- Holds a glassware ring on the upright rod of a laboratory stand. Height and swing are set by hand, without tools.
- Datum: axis of the stand's 11.1 mm rod. Rods of 12 and 12.7 mm must fit too, and the fitting must come off sideways past others on the rod.
- Clamping: an M5 thumbscrew, turned with 0.6 N m, bears on the rod.
- Ring stem: 6.35 mm steel bar with a knurled end, pointing straight out from the rod. Its end lies 12 mm from the datum.
- Load: 10 N at the ring's centre, 107.5 mm from the datum. The fitting must also hold 100 N pushed along the rod.
- Room: a flask comes within 55 mm of the datum on the ring's side.
- Indoor bench, splashes, detergent and 70% ethanol.
- 90,000 a year, at a low price.

Three rod sizes and sideways removal rule out a closed round bore. I use an open hook with a 90 degree V, so any of the rods bears on two lines and the screw's tip. 

At 0.6 N m the screw presses with 600 / (0.2 x 5) = 600 N. The contact forces add up to 2.4 times that, so friction of 0.15 holds about 215 N.

The V, on the ring's side, is about 21 mm tall. The screw holds the V flat with 600 N x 9.8 mm = 5.9 N m, against 10 N x 107.5 mm = 1.1 N m from the load.

The stem is pressed 12 mm deep into a 6.3 mm socket, with 5 mm of metal left between its floor and the V.

The body is die-cast in A380 aluminium, as zinc would creep under a screw left tight. The V is broached, so the casting's draft does not spoil the rod's contact lines.

The model, in build123d:

```python
"""Ring body."""

from math import sqrt
from build123d import *

DRAFT = 1.5
ROD_D = 11.112
APEX, VEE_ROOT, VEE_BACK = ROD_D / sqrt(2), 2, 8.1
WALL = 4.8
LIP = 9
LIP_X = 1.5
HOOK_DEPTH = 8.4
STOCK = 0.6
BARREL_D = 13
BARREL_IN = 15
BARREL_OUT = 25
NOSE_D = 10.5
NOSE_L = 1.5
SCREW_Y = -1  # the screw stands 1 mm toward the hook's back; its flat tip still bears on the rod's centre line
RING_HOOK = dict(low=13.5, high=21, rib_at=(-3.5, -1), rib_r=19.5, rib_t=4.2)
SOCKET_END, SOCKET_DEPTH = 24, 12
STEM_HOLE = 6.3
RING_SCREW = (5, 31.5, 7, 6.5)


def seat(grow):
    """The room in a hook as cast, grown all round: the V lies at +x and the round back at -y."""
    apex, left = APEX + (grow - STOCK) * sqrt(2), -BARREL_IN - 0.5 - grow
    with BuildSketch() as room:
        Polygon((apex, 0), (apex - LIP, LIP), (left, LIP), (left, left - apex), align=None)
        fillet(room.vertices().sort_by(Axis.Y)[0], (apex - left - HOOK_DEPTH - grow) / sqrt(2))
    return room.sketch


def vee():
    """The V as broached, so that a rod bears on two full lines; its lower flank runs round a rod of 16."""
    with BuildSketch() as cut:
        Polygon((APEX, 0), (APEX - 10, 10), (APEX - 12, -VEE_BACK), (APEX - VEE_BACK, -VEE_BACK), align=None)
        fillet(cut.vertices().sort_by(Axis.X)[-2], VEE_BACK)
        fillet(cut.vertices().sort_by(Axis.X)[-1], VEE_ROOT)
    return cut.sketch


def barrel(start, end):
    """A round boss along x, with drafted ends and a stepped nose."""
    step = end - NOSE_L
    with BuildPart() as boss:
        with BuildSketch() as profile:
            Polygon((start, 0), (end, 0), (end, 3.5), (end - 0.1, NOSE_D / 2), (step, NOSE_D / 2), (step - 0.1, BARREL_D / 2), (start + 0.2, BARREL_D / 2), (start, 3.5), align=None)
            fillet(profile.vertices().filter_by_position(Axis.Y, 4, BARREL_D), 0.6)
        revolve(axis=Axis.X)
    return boss.part


def hook(low, high, rib_at, rib_r, rib_t):
    """An open seat round the z axis: a wall that rises toward the V, a rib behind it and the screw's barrel."""
    with BuildPart() as part:
        with BuildSketch() as plan:
            add(seat(WALL))
            add(seat(0), mode=Mode.SUBTRACT)
            with Locations((LIP_X, SCREW_Y)):
                Rectangle(BARREL_OUT, 2 * LIP, align=(Align.MAX, Align.MIN), mode=Mode.SUBTRACT)
            fillet(plan.vertices().sort_by_distance((APEX, 0, 0))[0], VEE_ROOT)
        extrude(amount=high / 2 + 2)
        draft(part.faces().filter_by(Axis.Z, reverse=True), Plane.XY, DRAFT)
        split(bisect_by=Plane((APEX, 0, high / 2), z_dir=((low - high) / 2, 0, APEX + BARREL_IN)), keep=Keep.BOTTOM)
        fillet(part.faces().sort_by(Axis.Z)[-1].edges(), 0.6)
        mirror(about=Plane.XY)
        with BuildPart() as rib:
            with Locations(rib_at):
                Cylinder(rib_r, rib_t)
            fillet(rib.edges().filter_by(GeomType.CIRCLE), 2)
            split(bisect_by=Plane.XZ.offset(1 - SCREW_Y))
            extrude(seat(1), rib_t, both=True, mode=Mode.SUBTRACT)
        fillet(part.edges(Select.NEW).filter_by(Plane.XY), 0.8)
        with Locations(Location((0, SCREW_Y, 0), 180)):
            add(barrel(BARREL_IN, BARREL_OUT))
    return part.part


def screw_hole(d):
    return Pos(0, SCREW_Y) * Rot(0, -90, 0) * Solid.make_cylinder(d / 2, BARREL_OUT)


drilled = True

with BuildPart() as body:
    add(hook(**RING_HOOK))
    with BuildPart():
        add(barrel(3, SOCKET_END))
        extrude(seat(1), BARREL_D, both=True, mode=Mode.SUBTRACT)
    if drilled:
        add(screw_hole(RING_SCREW[0]), mode=Mode.SUBTRACT)
        with BuildSketch(Plane.YZ.offset(SOCKET_END)):
            Circle(STEM_HOLE / 2)
        extrude(amount=-SOCKET_DEPTH, mode=Mode.SUBTRACT)
        extrude(vee(), RING_HOOK["high"], both=True, mode=Mode.SUBTRACT)

result = body.part
```
